This panel closes the front of a machine cabinet and lets in cooling air. It stands between two 50 mm square posts, 290 mm apart, whose front faces carry handles and must stay free; each post has an 8 mm slot for M6 nuts down its inner side, 25 mm behind the front. Measured from the floor and the centreline, the frame below ends at 205 mm and the rail above begins at 820 mm, and a louvre behind the panel has its 156 x 132 mm air opening centred at 348 mm, with bosses for 4.2 mm tapping screws at ±86 mm across and ±72 mm up and down from there. An M6 earth stud is needed beside the louvre, the air carries cardboard dust, and 60 panels are made a year.

With the posts' front faces taken, the panel has to be held by their inner sides. So it is a tray: a 289 mm wide front, flush with the posts, and two flanges bent back 38 mm. Each flange has two 6.6 mm holes 25 mm behind the front, on the slot's line, at 260 and 640 mm up. The flange runs 13 mm past that line, which leaves almost 10 mm of metal behind each hole. The screws go in from inside. A tray exactly as wide as the 290 mm gap between the posts would not go in if it were bent a few tenths of a millimetre too wide. At 289 mm over the flanges it has 0.5 mm a side, and the screws draw the flanges out to the posts.

I use 2.28 mm 5052, which bends cleanly at 2.5 mm inside radius; the flanges stiffen the long edges. The height, 207 to 818 mm, leaves 2 mm at each end. The louvre's window, its four screw holes and the 6 mm hole for the earth stud are cut by the same laser, so no tool is needed. The panel is anodised, with a bare patch masked at the stud.

The model, in build123d:

```python
"""Front panel."""

import math
from dataclasses import dataclass
from types import SimpleNamespace as Sizes
from build123d import *

CLEAR = {3: 3.4, 4: 4.5, 5: 5.5, 6: 6.6, 8: 9.0, 10: 11.0, 12: 13.5}
COUNTERBORE = {3: 6.5, 4: 8.0, 5: 10.0, 6: 11.0, 8: 14.5, 10: 18.0, 12: 20.0}
SUNK = 0.3  # a countersunk head lies so far under its face
PANEL = 2.28
BEAM_H = 90
POST = 50
RAIL_H = 60
Z_UNDER = 115
Z_FRAME = Z_UNDER + BEAM_H
HALF_W = 195
Z_TOP = 880
INSIDE = 2 * (HALF_W - POST)
PANEL_Z = (Z_FRAME + 2, Z_TOP - RAIL_H - 2)
END_ROWS = (260, 640)
END_FLANGE, BEND_R = 38, 2.5
VENT = Sizes(z=348, width=156, height=132, screw_x=86, screw_z=72, slats=9, depth=16)
STUD = Sizes(d=6, length=15, lug=2)  # a clinch stud, flush outside, for each sheet's earth lead
STUDS = {"Front panel": (-120, 300), "Hatch": (-95, -20), "Side panel": (1080, 330), "Side cover": (115, 340), "Door": (115, 340), "Deck": (-130, 1080)}  # on each sheet as it is drawn
UP = Vector(0, 0, 1)


@dataclass
class Bore:
    """One hole: where it starts, its way in, the drill and its depth, and what follows the drill."""
    at: Vector
    along: Vector
    d: float
    depth: float
    through: bool = True
    tap: float = 0
    tap_depth: float = 0
    sink: float = 0
    counterbore: tuple = ()
    ream: bool = False
    point: float = 140


def plain(at, along, d, depth, through=True):
    return Bore(Vector(at), Vector(along), d, depth, through)


def clearance(at, along, size, depth, sunk=False, recess=0):
    """For a screw of that size, with a countersink or a counterbore so deep."""
    return Bore(Vector(at), Vector(along), CLEAR[size], depth, sink=2.24 * size + 2 * SUNK if sunk else 0, counterbore=(COUNTERBORE[size], recess) if recess else ())


def pilot_drill(d):
    """The drill that goes before a reamer."""
    return round(d - 0.2, 1) if d < 13 else round(d) - 0.5


def outline(points, plane=Plane.XY):
    """A closed polygon as a face on that plane."""
    corners = [p for p, q in zip(points, [*points[1:], points[0]]) if math.dist(p, q) > 1e-9]
    twice_area = sum(p[0] * q[1] - q[0] * p[1] for p, q in zip(corners, [*corners[1:], corners[0]]))
    return plane * Face(Wire.make_polygon(corners if twice_area > 0 else corners[::-1]))


def half_section(profile):
    """(diameter, z) corners as the face that is revolved about Z."""
    return outline([(d / 2, z) for d, z in profile], Plane.XZ)


def drill(bores):
    """Cuts those holes in the part that is being built."""
    tools = []
    for b in bores:
        side = [(b.d, b.depth), (0, b.depth + (0 if b.through else b.d / 2 / math.tan(math.radians(b.point / 2))))]
        if b.tap:
            side = [(b.tap, 0), (b.tap, b.tap_depth), *([(0, b.depth)] if b.through else [(b.d, b.tap_depth), *side])]
        elif b.ream and not b.through:
            pilot = pilot_drill(b.d)
            side = [(b.d, 0), (b.d, b.depth), (pilot, b.depth), (pilot, b.depth + 0.5), (0, side[1][1] + 0.5)]
        elif b.sink:
            side = [(b.sink + 1.5, -2), (b.sink + 1.5, -0.75), (b.d, (b.sink - b.d) / 2), *side]
        elif b.counterbore:
            side = [(b.counterbore[0], 0), b.counterbore, (b.d, b.counterbore[1]), *side]
        else:
            side = [(b.d, 0), *side]
        tools.append(Plane(b.at, z_dir=b.along) * Solid.revolve(half_section([(0, side[0][1]), *side]), 360, Axis.Z))
    if tools:
        add(tools, mode=Mode.SUBTRACT)


def bent_section(path, thickness, radius):
    """The section of a sheet whose outer face follows that path of square bends to the left."""
    points = [Vector(p) for p in path]
    lefts = [UP.cross(b - a).normalized() * thickness for a, b in zip(points, points[1:])]
    inner = [points[0] + lefts[0], *(p + a + b for p, a, b in zip(points[1:], lefts, lefts[1:])), points[-1] + lefts[-1]]
    with BuildSketch() as section:
        add(outline([(p.X, p.Y) for p in points + inner[::-1]]))
        for corners, r in ((points[1:-1], radius + thickness), (inner[1:-1], radius)):
            fillet([v for v in section.vertices() if any((Vector(v) - c).length < 1e-6 for c in corners)], r)
    return section.face()


def stud_hole(sheet):
    return (*STUDS[sheet], STUD.d)


END_W = INSIDE - 1  # over the flanges: 0.5 mm of room at each post, which the screws take up
END_PANEL_PATH = [(-END_W / 2, END_FLANGE), (-END_W / 2, 0), (END_W / 2, 0), (END_W / 2, END_FLANGE)]
VENT_SCREWS = [(x * VENT.screw_x, VENT.z + z * VENT.screw_z) for x in (-1, 1) for z in (-1, 1)]
FRONT_OPENINGS = Sizes(holes=[*((x, z, CLEAR[4]) for x, z in VENT_SCREWS), stud_hole("Front panel")], windows=[(0, VENT.z, VENT.width, VENT.height)])


def end_panel_holes():
    return [clearance((side * (END_W / 2 - PANEL), POST / 2, z), (side, 0, 0), 6, PANEL) for side in (-1, 1) for z in END_ROWS]


openings = FRONT_OPENINGS

with BuildPart() as panel:
    extrude(Pos(Z=PANEL_Z[0]) * bent_section(END_PANEL_PATH, PANEL, BEND_R), PANEL_Z[1] - PANEL_Z[0], dir=UP)
    with BuildSketch(Plane.XZ):
        for x, z, width, height in openings.windows:
            with Locations((x, z)):
                RectangleRounded(width, height, 3)
    extrude(amount=-PANEL, mode=Mode.SUBTRACT)
    drill(end_panel_holes() + [plain((x, 0, z), (0, 1, 0), d, PANEL) for x, z, d in openings.holes])

result = panel.part
```
